Where the 16 mm rod leaves an air cylinder, this piece closes the bore against 10 bar, carries the rod's bush (21.5 x 5) and its seal (20 mm outside, 2.6 high), and stops the advancing piston with up to 3.1 kN. Depths count from the body's end face: a 35 x 1.5 circlip bears at 4.6 mm, the 35 mm bore steps at 5.6 to a 33 mm seat for a 30.5 x 1.5 O-ring, air enters through a slot in the seat's wall from 8.7 to 11.2, and the piston's soft ring, 28 mm across, must be met at 10. A moving plate comes down to 1 mm above the end face; the yearly need is 1,000.

Bush and seal need 8 mm of depth in line, plus a lip to hold the seal in. A 23 mm nose through the circlip and a 1 mm boss on the inner side make the cover 9 mm long, so a 1 mm lip remains. The boss is 29 mm across and meets the soft ring, while air from the slot passes round it.

The seal's pocket is open toward the piston. The seal drops in whole, and the bush is then pressed in behind it against a small step. The seal therefore can't be changed without moving the bush.

The 16.4 mm outer hole clears the rod, so only the bush guides it. The nose's root has a 0.8 mm radius because it bends at every stop.

It is turned from 6061-T6. Spigot, bush seat and seal pocket come from one chucking, so they share an axis; then it is anodised.

CAD program (CadQuery, mm):

```python
"""Rod cover. z = 0 is the spigot's inner face, 9 mm below the body's end face; z rises outward, toward the nose."""

import cadquery as cq

EDGE = 0.3
CLIP_EDGE = 3
CLIP_GROOVE_W = 1.6
STEP_DEPTH = 5.6  # the cover's flange lies here
HOLE_EDGE = 0.2
COVER_D, COVER_T = 32.9, 4.4
FLANGE_D, FLANGE_EDGE = 34.8, 0.1  # between the body's step and the circlip
COVER_GROOVE_D, COVER_GROOVE_W, COVER_LAND = 30.6, 1.85, 0.8
NOSE_D, NOSE_H = 23, 3.6  # leaves room to close the circlip
NOSE_R = 0.8  # at the nose's root, which bends each time the piston stops
ROD_BOSS_D, ROD_BOSS_H = 29, 1
ROD_HOLE_D = 16.4
ROD_BUSH_D = 21.5
ROD_BUSH_L = 5
ROD_SEAL_D = 20
ROD_SEAL_ROOM = 3  # its pocket is open until the bush is pressed in behind it
REAR_COVER_Z = CLIP_EDGE + CLIP_GROOVE_W + COVER_T  # the depth of the cover's inner face
FLANGE_Z = REAR_COVER_Z - STEP_DEPTH  # on a cover, from its inner face
COVER_RING_Z = COVER_LAND + COVER_GROOVE_W / 2


def rims(part, *places):
    """The round edges of diameter d at height z, for each (d, z) in places."""
    return part.edges("%CIRCLE").filter(
        lambda e: any(abs(2 * e.radius() - d) < 1e-3 and abs(e.Center().z - z) < 1e-3 for d, z in places)
    )


def outer_groove(d, root, w, z):
    """The ring that a groove of width w, centred at z, takes from a disc of diameter d."""
    return cq.Workplane("XY", origin=(0, 0, z)).circle(d / 2).circle(root / 2).extrude(w / 2, both=True)


def cover_blank():
    """The cover without its boss and holes, from the inner face outward: spigot with its O-ring groove, flange, nose."""
    spigot = cq.Workplane("XY").circle(COVER_D / 2).extrude(COVER_T)
    flange = cq.Workplane("XY", origin=(0, 0, FLANGE_Z)).circle(FLANGE_D / 2).extrude(COVER_T - FLANGE_Z)
    nose = cq.Workplane("XY").circle(NOSE_D / 2).extrude(COVER_T + NOSE_H)
    cover = spigot.union(flange).union(nose)
    cover = rims(cover, (NOSE_D, COVER_T)).fillet(NOSE_R)
    cover = rims(cover, (COVER_D, 0), (NOSE_D, COVER_T + NOSE_H)).chamfer(EDGE)
    cover = rims(cover, (FLANGE_D, FLANGE_Z), (FLANGE_D, COVER_T)).chamfer(FLANGE_EDGE)
    return cover.cut(outer_groove(COVER_D, COVER_GROOVE_D, COVER_GROOVE_W, COVER_RING_Z))


boss = cq.Workplane("XY").circle(ROD_BOSS_D / 2).extrude(-ROD_BOSS_H)  # the air passes round this boss
cover = (
    cover_blank()
    .union(boss)
    .faces("<Z")
    .workplane(origin=(0, 0, 0))
    .cboreHole(ROD_HOLE_D, ROD_SEAL_D, ROD_BUSH_L + ROD_SEAL_ROOM)
    .faces("<Z")
    .workplane(origin=(0, 0, 0))
    .hole(ROD_BUSH_D, ROD_BUSH_L)
)
cover = rims(cover, (ROD_BOSS_D, -ROD_BOSS_H), (ROD_BUSH_D, -ROD_BOSS_H)).chamfer(EDGE)
cover = rims(cover, (ROD_SEAL_D, ROD_BUSH_L - ROD_BOSS_H), (ROD_HOLE_D, COVER_T + NOSE_H)).chamfer(HOLE_EDGE)

result = cover
```
